Design the through shaft of a servo motor with a brake and encoder behind it. Zero is the mounting face, plus is toward the output.

- Output: 14 h7 out to +38, key 5 × 5 × 25 flush with the end, M5 thread 18 deep.
- Front bearing: bore 17, from -3.5 to -15.5, fitted from the front.
- Rotor core: bore 20 over 20 mm, centred at -63.5, key 6 × 6 × 16, fitted from the rear.
- Rear bearing: bore 15, from -112 to -123, inner ring 21.4 outside. It locates the shaft both ways.
- Brake hub: bore 10, from -161 to -173, key 3 × 3 × 8 at its middle. The brake's bore before it is 22.
- Encoder hub: bore 8, front face at -177. A circuit board stands at -183.4.

Loads are 220 N radial at +19, 3.1 Nm at the output and up to 4.9 Nm from the brake, at up to 4000 rpm. Yearly need: 3000.

Everything slides on from one end or the other, so the diameters fall both ways from a 22 mm collar. The front bearing stops against the collar's front and the rotor core against its rear. I turn it from C45 bar and grind the seats between centres, which keeps both bearings, brake and encoder on one axis. The sinks in both ends are 60° cones to suit the usual centres: the front one 6.3 mm wide round the thread, the rear one 3.35 mm wide with a 1.6 mm pilot. In 90° sinks such a centre would bear only on the thread's edge in front and, without a pilot, on its own tip at the rear.

The worst bending is at the relief in front of the 17 mm journal, 13.5 mm across: 220 N × 22 mm / 242 mm³ = 20 MPa. Reliefs 1.5 mm wide let the wheel run out at the ground shoulders.

The core's seat is 20.03 mm for a press fit. Behind it the shaft drops to 19.5 mm, so the core presses only over its last stretch; the end of that length is also the rear bearing's shoulder. Circlip grooves behind the rear bearing and the brake hub hold both. The tail ends at -182, 1.4 mm short of the board.

CAD program (OpenSCAD, mm):

```openscad
// Shaft.

$fn = 96;

LEAD_IN = 0.4;
SLIP = 0.05;
PRESS = 0.03;
GRIP = 0.02;
FRONT_L = 19;
REAR_L = 16;
SHEET = 0.5;  // lamination thickness
TOOTHED = 160;
RINGS = 9;
ACTIVE_L = TOOTHED * SHEET;
X_STACK = -FRONT_L;
X_TEETH = X_STACK - RINGS * SHEET;
X_TEETH_END = X_TEETH - ACTIVE_L;
X_MIDDLE = X_TEETH - ACTIVE_L / 2;
X_REAR = X_TEETH_END - RINGS * SHEET;
X_BRAKE_FLANGE = X_REAR - REAR_L;
M5 = [5, 0.8];  // diameter, pitch
FRONT_BEARING = [17, 40, 12];  // bore, outside diameter, width
REAR_BEARING = [15, 35, 11];
BEARING_FIT = 0.01;  // k5 on the shaft, H7 in the front shield, M7 in the rear one
WAVE_H = 1.9;
X_WAVE = -1.6;
X_FRONT_BEARING = X_WAVE - WAVE_H - FRONT_BEARING[2];  // rear faces
X_REAR_BEARING = X_BRAKE_FLANGE + 1;
BEARING_CLIP = [14.3, 1];  // DIN 471: groove diameter, thickness
HUB_CLIP = [9.6, 1];  // DIN 471
CLIP_PLAY = 0.1;
WEB_AT = 5;  // the flange's web, and the brake's raised seat on it
WEB_T = 3;
BRAKE_SEAT = 1;
CORE_BORE = 20;
CORE_WEB = 20;
OUT_D = 14;
OUT_L = 38;
END_THREAD = 18;
END_DRILL = 22;
END_SINK = 6.3;
COLLAR_D = 22;
RELIEVED_D = 19.5;
TAIL_D = 12;
HUB_BORE = 10;
ENCODER_BORE = 8;
X_JOURNAL = -3;
X_TAIL = -126;
X_SHAFT_END = -182;
RELIEF_W = 1.5;
RELIEF_DEPTH = 0.25;
CENTRE_D = 3.35;
CENTRE_PILOT = 1.6;
CENTRE_DEPTH = 3.5;
OUT_KEY = [5, 25, 3];  // width, length, depth in the shaft
CORE_KEY = [6, 16, 3.5];
HUB_KEY = [3, 8, 1.8];
BODY_L = 29;
HUB_L = 12;
X_BODY = X_BRAKE_FLANGE - WEB_AT - WEB_T - BRAKE_SEAT;
X_HUB = X_BODY - BODY_L + 1;
X_ENCODER_STEP = -177;

X_WEB = X_MIDDLE + CORE_WEB / 2;
X_REAR_JOURNAL = X_REAR_BEARING + REAR_BEARING[2];

// diameter, station where the step ends
SHAFT_STEPS = [
    [OUT_D, X_JOURNAL],
    [FRONT_BEARING[0] + BEARING_FIT, X_FRONT_BEARING],
    [COLLAR_D, X_WEB],
    [CORE_BORE + PRESS, X_WEB - CORE_WEB],
    [RELIEVED_D, X_REAR_JOURNAL],
    [REAR_BEARING[0] + BEARING_FIT, X_TAIL],
    [TAIL_D, X_HUB],
    [HUB_BORE - SLIP / 2, X_ENCODER_STEP],
    [ENCODER_BORE + PRESS, X_SHAFT_END]
];

// floor diameter, lower station, width
RELIEFS = [
    [OUT_D - 2 * RELIEF_DEPTH, X_JOURNAL, RELIEF_W],
    [FRONT_BEARING[0] - 2 * RELIEF_DEPTH, X_FRONT_BEARING, RELIEF_W],
    [CORE_BORE - 2 * RELIEF_DEPTH, X_WEB - RELIEF_W, RELIEF_W],
    [REAR_BEARING[0] - 2 * RELIEF_DEPTH, X_REAR_JOURNAL - RELIEF_W, RELIEF_W]
];
CLIP_GROOVES = [
    for (c = [[BEARING_CLIP, X_REAR_BEARING], [HUB_CLIP, X_HUB - HUB_L]])
        [c[0][0], c[1] - c[0][1] - CLIP_PLAY, c[0][1] + CLIP_PLAY]
];

// key, shaft diameter, middle of the key, run-out past its upper end
KEYWAYS = [
    [OUT_KEY, OUT_D, OUT_L - OUT_KEY[1] / 2, OUT_KEY[0]],
    [CORE_KEY, CORE_BORE, X_MIDDLE, 0],
    [HUB_KEY, HUB_BORE, X_HUB - HUB_L / 2, 0]
];

// [radius, station] from the output end to the tail, with a lead-in on every step.
function shaft_contour(steps) = [
    [steps[0][0] / 2 - LEAD_IN, OUT_L],
    [steps[0][0] / 2, OUT_L - LEAD_IN],
    for (i = [0 : len(steps) - 1])
        let (
            d = steps[i][0],
            x = steps[i][1],
            following = i < len(steps) - 1 ? steps[i + 1][0] : 0,
            lead = min(LEAD_IN, abs(d - following) / 2)
        )
        each (following > d
            ? [[d / 2, x], [following / 2 - lead, x], [following / 2, x - lead]]
            : [
                [d / 2, x + lead],
                [d / 2 - lead, x],
                if (following > 0 && following < d - 2 * LEAD_IN) [following / 2, x]
            ])
];

// Half section of a blind thread from y = 0 downward, with its tap drill's point.
module tapped_section(thread, depth, drill) {
    major = thread[0] / 2;
    minor = (thread[0] - thread[1]) / 2;
    polygon([
        [0, 0], [major, 0], [major, -depth], [minor, -depth],
        [minor, -drill], [0, -drill - minor * tan(20)]
    ]);
}

module shaft_section() {
    difference() {
        // both ends sunk for 60° centres
        polygon([
            [0, OUT_L - END_SINK / 2 / tan(30)],
            [END_SINK / 2, OUT_L],
            each shaft_contour(SHAFT_STEPS),
            [CENTRE_D / 2, X_SHAFT_END],
            [CENTRE_PILOT / 2, X_SHAFT_END + (CENTRE_D - CENTRE_PILOT) / 2 / tan(30)],
            [CENTRE_PILOT / 2, X_SHAFT_END + CENTRE_DEPTH],
            [0, X_SHAFT_END + CENTRE_DEPTH + CENTRE_PILOT / 2 * tan(30)]
        ]);
        for (groove = concat(RELIEFS, CLIP_GROOVES))
            translate([groove[0] / 2, groove[1]])
                square([COLLAR_D, groove[2]]);
        translate([0, OUT_L])
            tapped_section(M5, END_THREAD, END_DRILL);
    }
}

// A round-ended slot along y.
module slot(length, width) {
    hull()
        for (side = [-1, 1])
            translate([0, side * (length - width) / 2])
                circle(d = width);
}

module keyway(key, d, x, run_out) {
    translate([0, d / 2 - key[2] + key[0], x + run_out / 2])
        rotate([90, 0, 0])
            linear_extrude(height = key[0])
                slot(key[1] + run_out, key[0] - GRIP);
}

difference() {
    rotate_extrude()
        shaft_section();
    for (k = KEYWAYS)
        keyway(k[0], k[1], k[2], k[3]);
}
```
